This piece closes a robot's shoulder reducer and carries its motor. There are two per robot, 400 a year, and one design must fit both sides, either way up. Measure from the reducer's flange face, outward.

- Reducer: a 314 mm spigot stands 8 mm proud, with an O-ring round it. On a 346 mm circle are eight M8 threads, from 0° in steps of 45°, and sixteen screw heads, 18 mm across and 12 high, from 11.25° in steps of 22.5°. The reducer must stay bolted when the motor comes off.
- Inside, gears and screw heads turn within a radius of 138 mm, up to 31 mm out.
- Motor: face at 75 mm, spigot 114.3 mm, four M12 screws on a 200 mm circle at 45°, body 180 mm square. It weighs 27 kg and reacts with up to 64 N m.
- From 53 mm outward, a rod comes down to 98 mm above the axis, over the motor's whole width.

The gears run in oil, which has to be filled and drained here.

Only the motor hangs on this piece, so aluminium A356 is enough. The stepped dish is sand cast and then milled on both sides.

The flange is 22 mm thick. Sixteen 20 mm holes go right through it and clear the reducer's screw heads, so the cover comes off on its own eight M8 screws. A pilot 9 mm deep takes the 8 mm spigot. I cut it in one set-up with the motor's 114.3 mm seat, because the pinion has to run true to the gears.

Inside, the roof lies at 36 mm, which leaves 5 mm over the screw heads. The web above it is 12 mm thick. The motor's boss rises to 75 mm and has M12 threads 24 mm deep, twice their diameter, as suits aluminium. The boss is cast flat 90 mm above and below the axis, so the rod passes whichever way up the cover sits. Two M12 x 1.5 plug holes, at top and bottom, fill and drain the oil.

CAD program (FreeCAD, mm):

```python
"""Shoulder cover. It carries only the motor: the reducer is screwed to the side wall of the robot's body without it. Pilot and motor seat are cut in one set-up."""

import math
import FreeCAD as App
import Part
from FreeCAD import Vector

UP = Vector(0, 0, 1)
PITCH = {3: 0.5, 4: 0.7, 5: 0.8, 6: 1, 8: 1.25, 10: 1.5, 12: 1.75, 16: 2}
CLEARANCE = {3: 3.4, 4: 4.5, 5: 5.5, 6: 6.6, 8: 9, 10: 11, 12: 13.5, 16: 17.5, 20: 22}
PLUG_THREAD = (12, 1.5)
DRAFT = math.tan(math.radians(1.2))
STOCK = 4  # left on the casting's underside for milling; the faces above it have 3
LEAD_IN = 0.5
SEAT_PLAY = 0.02  # the reducers' seats are finished to the middle of H7


def polar(r, angle):
    return r * math.cos(math.radians(angle)), r * math.sin(math.radians(angle))


def ring_of(pcd, count, start=0):
    return [polar(pcd / 2, start + 360 * k / count) for k in range(count)]


RV_CASE_D, RV_PCD, RV_SCREWS = 314, 346, 16
SERVO_SIDE, SERVO_SPIGOT, SERVO_PCD = 180, 114.3, 200
COVER_FLANGE, COVER_STEP, COVER_H, COVER_PILOT = 22, 48, 75, 9
COVER = [(53, 63), (83, 63), (86, 36), (142, 36), (145, -2 * STOCK), (215, -2 * STOCK), (214, 15), (205, 25), (160, 25), (157, 44), (150, 51), (121, 51), (117, COVER_H + 3), (53, COVER_H + 3)]
COVER_LANDS, COVER_PLUGS = ((COVER_FLANGE, 161), (COVER_STEP, 122)), ring_of(268, 2, 90)
COVER_FLAT = SERVO_SIDE / 2  # its motor boss is flat above and below, to let the leveling rod pass
COVER_SCREWS, COVER_HEAD_ROOM = ring_of(RV_PCD, 8), 20  # its own screws, and the holes that clear the heads of the reducer's


def rounded_wire(points, radius):
    """A closed outline with an arc at every corner."""
    arcs = []
    for k, p in enumerate(points):
        u = (points[k - 1] - p).normalize()
        v = (points[(k + 1) % len(points)] - p).normalize()
        half = u.getAngle(v) / 2
        reach = radius / math.tan(half)
        middle = p + (u + v).normalize() * (radius / math.sin(half) - radius)
        arcs.append((p + u * reach, middle, p + v * reach))
    edges = []
    for k, arc in enumerate(arcs):
        edges.append(Part.LineSegment(arcs[k - 1][2], arc[0]).toShape())
        edges.append(Part.Arc(*arc).toShape())
    return Part.Wire(edges)


def revolved(corners, rounded=0):
    """A solid of revolution from corners (radius, z)."""
    points = [Vector(r, 0, z) for r, z in corners]
    wire = rounded_wire(points, rounded) if rounded else Part.makePolygon(points + points[:1])
    return Part.Face(wire).revolve(Vector(0, 0, 0), UP, 360)


def seat(d, mouth, floor):
    """A bored seat with its lead-in."""
    lead = math.copysign(LEAD_IN, floor - mouth)
    return revolved([(0, mouth), (d / 2 + LEAD_IN, mouth), (d / 2, mouth + lead), (d / 2, floor), (0, floor)])


def core_size(d, pitch):
    return round(d - pitch + 0.001, 1)


def drilled(at, z, d, depth, thread=0, pitch=0):
    """What drill and tap take out, downwards from z; threads are plain, at their major diameter."""
    r = core_size(d, pitch) / 2
    top = [(d / 2, 0), (d / 2, -thread), (r, -thread)] if thread else [(r, 0)]
    cutter = revolved([(0, 0), *top, (r, -depth), (0, -depth - 0.6 * r)])
    return cutter.translated(Vector(*at, z))


def tapped(at, z, d, thread, pitch=None):
    pitch = pitch or PITCH[d]
    return drilled(at, z, d, thread + math.ceil(3 * pitch), thread, pitch)


COVER_HOLES = [
    *[drilled(p, COVER_FLANGE, COVER_HEAD_ROOM, COVER_FLANGE + 1) for p in ring_of(RV_PCD, RV_SCREWS, 180 / RV_SCREWS)],
    *[drilled(p, COVER_FLANGE, CLEARANCE[8], COVER_FLANGE + 1) for p in COVER_SCREWS],
    *[tapped(p, COVER_H, 12, 24) for p in ring_of(SERVO_PCD, 4, 45)],
    *[tapped(p, COVER_STEP, PLUG_THREAD[0], 16, PLUG_THREAD[1]) for p in COVER_PLUGS],
]


def boss_flat(s):
    """The drafted room beside the motor boss, on the side s of the axis."""
    top, bottom = COVER_H + STOCK, COVER[-3][1]
    corners = [(COVER_FLAT, top), (145, top), (145, bottom), (COVER_FLAT + DRAFT * (top - bottom), bottom)]
    points = [Vector(-125, s * y, z) for y, z in corners]
    return Part.Face(Part.makePolygon(points + points[:1])).extrude(Vector(250, 0, 0))


# the casting, milled to height
cover = revolved(COVER, 2.5).common(Part.makeCylinder(230, COVER_H))
for z, inner in COVER_LANDS:
    base = Vector(0, 0, z)
    cover = cover.cut(Part.makeCylinder(230, 10, base).cut(Part.makeCylinder(inner, 10, base)))
for s in (1, -1):
    cover = cover.cut(boss_flat(s))
cover = cover.cut(seat(RV_CASE_D + SEAT_PLAY, 0, COVER_PILOT))
cover = cover.cut(seat(SERVO_SPIGOT, COVER_H, 30))
cover = cover.cut(COVER_HOLES)

result = cover.removeSplitter()
Part.show(result)
```
